Two tall clear panes close the rear of a machine enclosure. At mid-height they need a bar behind them, tied to the posts, so that they don't give when someone leans on them.

Datum: middle of the opening, x = 0; y = 0 at the panes' inner face, inward positive.

- Posts at x = ±680.
- Pane screws: M5 at x = ±80 and ±600, reaching 9 mm past the panes.
- A cleat on each post has its face at y = 20 and an M6 screw at x = ±655, which reaches 11 mm toward the panes.
- Under 100 N at mid-span it may bend 8 mm at most, without counting on the panes.
- It stays in view, so it should be slim and dark.
- Dry indoor air. Twelve a year.

The panes and cleats leave exactly 20 mm between them, so the bar is 20 mm deep and only its height is open. I take 20 mm square 6061 bar, a stock size.

Between the cleat screws it spans 1,310 mm. With I = 20⁴ / 12 = 13,300 mm⁴, 100 N in the middle bends it F L³ / 48EI = 5 mm, inside the 8 mm allowed. The highest stress is at the inner pane screws, where the hole leaves 15 mm of height: about 29 MPa, far below yield.

It is sawn to 1,356 mm, 2 mm short of each post, so it goes in without forcing. The M5 and M6 threads run right through, which avoids blind tapping and loose nuts behind the panes. Black anodising keeps it unobtrusive and hard-wearing.

The model, in CadQuery:

```python
"""Rear guard rail. Here y = 0 is the panes' outer face, 6 mm outside the brief's datum."""

import cadquery as cq

WIDTH = 1600
POST = 120
CROSS_SPAN = WIDTH - 2 * POST
REAR_PANE_SCREWS = [-600, -80, 80, 600]
PANE_T = 6
GUARD_RAIL = 20
CLEAT_SCREW_IN = 25  # cleats tie the guard rails to the posts

span = CROSS_SPAN
screws = REAR_PANE_SCREWS
cleat_x = span / 2 - CLEAT_SCREW_IN

result = (
    cq.Workplane("XZ", origin=(0, PANE_T, 0))
    .rect(span - 4, GUARD_RAIL)
    .extrude(-GUARD_RAIL)
    .pushPoints([(x, 0) for x in screws])
    .circle(5 / 2)
    .cutThruAll()
    .pushPoints([(-cleat_x, 0), (cleat_x, 0)])
    .circle(6 / 2)
    .cutThruAll()
)
```
